This is the still half of the magnet that closes a contactor, driven by a coil of 7,400 turns at 380 V, 50 Hz; it must let the armature go when the voltage ends and must not chatter while it holds. In mm from the core's back and centre, the armature is 17 x 44 with a middle pole 10 wide and outer poles 6.5 wide, and lands at 15 after a 5 mm stroke; the bobbin has an 18 x 11 bore and flanges 30.2 long that start at 5.4; two copper shading rings, 1.2 thick with 1.3 wide bars round a 17.5 x 3.7 opening, go into the outer poles; and a 3 mm cross pin at 2.5, held in rubber pads, carries the core 0.4 clear of the base. It works in a closed indoor cabinet, and 300,000 are needed a year.

The coil sets the flux: 380 / (4.44 x 50 x 7,400) = 0.23 mWb at the peak. Through a middle leg of 10 x 16.5 mm of steel that is 1.4 T. The 5 mm yoke carries half the flux on each side and also reaches 1.4 T.

Alternating flux would drive eddy currents round a solid block, so the core is 33 stamped sheets of M400-50A, 0.5 mm thick, held by three rivets. At this volume a die pays.

The pole faces are ground after riveting. The outer two lie in one plane and stop the armature. The middle one is 0.2 mm lower, and that air gap keeps remanence from holding the armature.

A slot 1.4 mm wide in each outer pole takes a shading ring round 3.6 mm of the face and leaves 1.5 mm free. The two parts peak at different times, so the pull never drops to zero. The slot is 1.6 mm deep, which sinks the 1.2 mm ring 0.4 mm below the blow.

CAD program (OpenSCAD, mm):

```openscad
// Fixed core.

$fn = 96;

FIT = 0.1;
STACK = 17;
CORE_L = 44;
YOKE = 5;
MIDDLE_LEG = 10;
OUTER_LEG = 6.5;
CORE_H = 15;
AIR_GAP = 0.2;
PIN_D = 3;
PIN_Z = YOKE / 2;
RIVET_D = 2;
RIVETS = [[(CORE_L - OUTER_LEG) / 2, 9.5], [(OUTER_LEG - CORE_L) / 2, 9.5], [0, 8.5]];
RING_BAR = 1.3;
SHADED = 3.6;
RING_SINK = 1.6;
CHAMFER = 1;
eps = 0.01;

// A rectangle between two spans.
module span(x, y) {
    translate([x[0], y[0]]) square([x[1] - x[0], y[1] - y[0]]);
}

module both_ends() {
    children();
    mirror([1, 0]) children();
}

// An E of laminations that stands on its yoke.
module e_core(height, air_gap, rivets) {
    difference() {
        polygon([
            [CHAMFER - CORE_L / 2, 0],
            [CORE_L / 2 - CHAMFER, 0],
            [CORE_L / 2, CHAMFER],
            [CORE_L / 2, height],
            [-CORE_L / 2, height],
            [-CORE_L / 2, CHAMFER]
        ]);
        both_ends()
            span([MIDDLE_LEG / 2, CORE_L / 2 - OUTER_LEG], [YOKE, height + 1]);
        span([-MIDDLE_LEG / 2 - eps, MIDDLE_LEG / 2 + eps], [height - air_gap, height + 1]);
        for (rivet = rivets)
            translate(rivet) circle(d = RIVET_D + FIT);
        translate([0, PIN_Z]) circle(d = PIN_D);
    }
}

stock = 0;
shaded = CORE_L / 2 - SHADED;

rotate([90, 0, 90])
    linear_extrude(STACK, center = true)
        difference() {
            e_core(CORE_H + stock, AIR_GAP, RIVETS);
            both_ends()
                span([shaded - RING_BAR - FIT, shaded], [CORE_H - RING_SINK, CORE_H + 1]);
        }
```
